If a loader's drive fails to brake, its carriage must run into a buffer at either end of the beam. This piece holds that buffer.

Datum: the buffer's seat, the beam's top and the beam's centre line.
- Buffer: 25 mm diameter, 30 long, on an M6 stud 10 mm long. Its axis lies 87 mm in front of the centre line and 10 mm above the beam's top.
- Beam: steel, 5 mm wall, top flat over 60 mm. It ends 13.5 mm behind the buffer's seat at one end and 21.5 mm at the other.
- A cover plate stands 23.5 mm behind the seat at the first of these ends and 31.5 mm at the other.
- The blow is 25 J and presses the buffer in by 12 mm; peak force about 4.2 kN along the beam.
- Two per loader, 400 a year, one at each end, facing each other.

The buffer sits well in front of the beam, so the piece is an arm on a base. Cut from 20 mm S235 plate and laid flat, it takes the blow in its own plane and needs no weld.

The arm is 20 mm wide. From the buffer to the arm's root is 35 mm, so the moment is 4.2 kN x 35 mm = 147 N m. On a 20 x 20 mm section that gives 110 MPa, under half of yield. A 22 mm slope widens the root into the base.

The base is 60 mm deep, as wide as the beam's flat top, and runs inward from the buffer's seat, because the beam ends just behind it. Six M6 screws hold it. The most loaded one sees about 2.7 kN, or 135 MPa. Friction alone won't hold such a blow, so the stop may shift by the holes' play and should be checked afterwards.

The buffer's thread lies at half thickness. Turned over, the same piece serves the other end.

The model, in build123d:

```python
"""X stop. Its arm holds a buffer in the carriage plate's way; turned over, it serves the other end.

x counts from the buffer's seat and y from the beam's centre line; z = 0 is at half thickness, 10 mm above the beam's top.
"""

import math
from itertools import product as every
from typing import NamedTuple
from build123d import *

LEFT, RIGHT, FRONT, BACK, DOWN, UP = (Vector(v) for v in ((-1, 0, 0), (1, 0, 0), (0, -1, 0), (0, 1, 0), (0, 0, -1), (0, 0, 1)))
PITCH = {3: 0.5, 4: 0.7, 5: 0.8, 6: 1.0, 8: 1.25, 10: 1.5, 12: 1.75, 16: 2.0}
CLEARANCE = {3: 3.4, 4: 4.5, 5: 5.5, 6: 6.6, 8: 9, 10: 11, 12: 13.5, 16: 18}
COUNTERBORE = {3: 6.5, 4: 7.5, 5: 9.5, 6: 11, 8: 15}
CONE_HEAD = 2.24  # ISO 10642: head over thread
BLOCK_H = 30
COLUMN_TOP = 1265
BRACKET_H = 240
BEAM_H = 120
BEAM_D = 80
BEAM_Z = COLUMN_TOP + BRACKET_H + BEAM_H / 2
STRIP_T = 9
SEAT_Y = -BEAM_D / 2 - STRIP_T
X_STOP_T, X_STOP_REACH, X_STOP_BASE, X_STOP_KNEE = 20, 98, (70, 30), 22
X_STOP_SCREW_X, X_STOP_SCREW_Y = (4, 32, 60), 20
RAM_X = 250
PLATE_T = 16


class Holes(NamedTuple):
    name: str
    up: Vector  # out of the face
    at: list  # the mouths
    d: float
    depth: float
    kind: str = "drilled"  # or tapped, reamed, bored
    through: bool = True
    screw: float = 0  # the screw that passes
    sunk: float = 0  # depth of the counterbore
    cone: bool = False  # countersunk
    pitch: float = 0
    lead: float = 0  # lead-in chamfer
    point: float = 0  # angle of the drill's point at the bottom; 180 leaves it flat

    @property
    def core(self):
        """Size and depth of the drill before the tap or reamer."""
        return round(self.d - (self.pitch or 0.2) + 0.001, 1), self.depth + 1.5 * self.pitch + 0.5


def both(size):
    return -size, size


def grid(x, y, z):
    """A point for every choice among the values given."""
    return [Vector(p) for p in every(*(v if isinstance(v, (list, tuple)) else [v] for v in (x, y, z)))]


def frame(origin, z, x=None):
    return Plane(origin, x_dir=x, z_dir=z).location


def clearance(name, up, at, screw, depth, sunk=0, cone=False):
    return Holes(name, up, at, CLEARANCE[screw], depth, screw=screw, sunk=sunk, cone=cone)


def tapped(name, up, at, d, depth, through=True, pitch=0):
    return Holes(name, up, at, d, depth, "tapped", through, pitch=pitch or PITCH[d])


CARRIAGE = Pos(RAM_X, SEAT_Y - BLOCK_H, BEAM_Z)
X_STOP_HOLES = [
    clearance("stop screws", UP, grid(X_STOP_SCREW_X, both(X_STOP_SCREW_Y), X_STOP_T / 2), 6, X_STOP_T),
    tapped("buffer", RIGHT, grid(0, CARRIAGE.position.Y - PLATE_T / 2, 0), 6, X_STOP_T),
]
CUT = Mode.SUBTRACT
BELOW = (Align.CENTER, Align.CENTER, Align.MAX)


def drill(*patterns):
    for h in patterns:
        with Locations(*(frame(p, h.up) for p in h.at)):
            Cylinder(h.d / 2, h.depth, align=BELOW, mode=CUT)
            if h.kind in ("tapped", "reamed") and not h.through:
                Cylinder(h.core[0] / 2, h.core[1], align=BELOW, mode=CUT)
            if h.sunk:
                Cylinder(COUNTERBORE[h.screw] / 2, h.sunk, align=BELOW, mode=CUT)
            if h.cone:
                rim = CONE_HEAD * h.screw / 2
                Cone(h.d / 2, rim, rim - h.d / 2, align=BELOW, mode=CUT)
            if h.lead:
                Cone(h.d / 2, h.d / 2 + h.lead, h.lead, align=BELOW, mode=CUT)
            if 0 < h.point < 180:
                with Locations((0, 0, -h.core[1])):
                    Cone(0, h.core[0] / 2, h.core[0] / 2 / math.tan(math.radians(h.point / 2)), align=BELOW, mode=CUT)


(length, half), t, knee = X_STOP_BASE, X_STOP_T, X_STOP_KNEE
with BuildPart() as stop:
    with BuildSketch() as outline:
        Polygon((-t, -X_STOP_REACH), (0, -X_STOP_REACH), (0, -half - knee), (knee, -half), (length, -half), (length, half), (-t, half), align=None)
        fillet(outline.vertices().group_by(Axis.Y)[-1] + outline.vertices().group_by(Axis.Y)[-2], 4)
    extrude(amount=t / 2, both=True)
    drill(*X_STOP_HOLES)

result = stop.part
```
